On each end of a track roller's M20 bolt, something must keep the roller's bearing 38 mm from the plate that carries the bolt. It presses on the inner ring of a 6204 bearing, which is 20 mm in bore and about 28.6 mm over the ring, and passes on up to 40 kN of bolt clamping.

On its way it crosses a slot in the track beam, 31 mm wide and 35.2 mm high. The roller moves 3.5 mm up and down there, and the slot's ends stop it. Mud and water reach the part. A machine has eight, so 1,600 are needed a year.

The outside diameter is settled from two sides. It must stay within the 28.6 mm inner ring, or it would rub on the bearing's seal. It must also move 3.5 mm each way in a slot 35.2 mm high, which leaves 35.2 - 7 = 28.2 mm. So it is 28 mm.

The bore is 21 mm, which slides freely over the M20 bolt. With its outer edges broken, the ring has 226 mm² left at its end faces, so 40 kN presses it to 177 MPa, below the 235 MPa yield of S235. The bolt must not be tightened far beyond that.

With such a plain shape, precision tube needs only cutting and facing to 38 mm. Both ends are faced so that the bearing is clamped square. The outer edges are broken 0.5 mm, and zinc plating keeps rust off.

CAD program (FreeCAD, mm):

```python
"""Roller spacer."""

import FreeCAD as App
import Part
from FreeCAD import Vector

CLEAR = {3: 3.4, 4: 4.5, 6: 6.6, 8: 9, 10: 11, 12: 13.5, 20: 21}
WHEEL_W = 106
WHEEL_RECESS = 23
BOGIE_PLAY = 1
BEAM_W = 134
BEAM_T = 6
BEAM_GAP = BEAM_W - 2 * BEAM_T
BOGIE_W = BEAM_W + 2 * BOGIE_PLAY
SPACER_D = 28
WHEEL_BEARING = (20, 47, 14)  # 6204
BEARING_OUT = WHEEL_W / 2 - WHEEL_RECESS
BEARING_IN = BEARING_OUT - WHEEL_BEARING[2]
SPACERS = {"bearing": 2 * BEARING_IN, "idler": BEAM_GAP / 2 - BEARING_OUT, "roller": BOGIE_W / 2 - BEARING_OUT, "bogie": BOGIE_W}


def turned(section):
    """A half section (radius, z), ready to revolve about Z."""
    points = [Vector(r, 0, z) for r, z in section]
    return Part.Face(Part.makePolygon(points + points[:1]))


def ring(bore, outside, length, edge=0.5):
    """The half section of a sleeve with broken outer edges."""
    r = outside / 2
    return [(bore / 2, 0), (r - edge, 0), (r, edge), (r, length - edge), (r - edge, length), (bore / 2, length)]


def spacer_section(use):
    return ring(CLEAR[20], SPACER_D, SPACERS[use])


section = spacer_section("roller")

result = turned(section).revolve(Vector(0, 0, 0), Vector(0, 0, 1), 360)
Part.show(result)
```
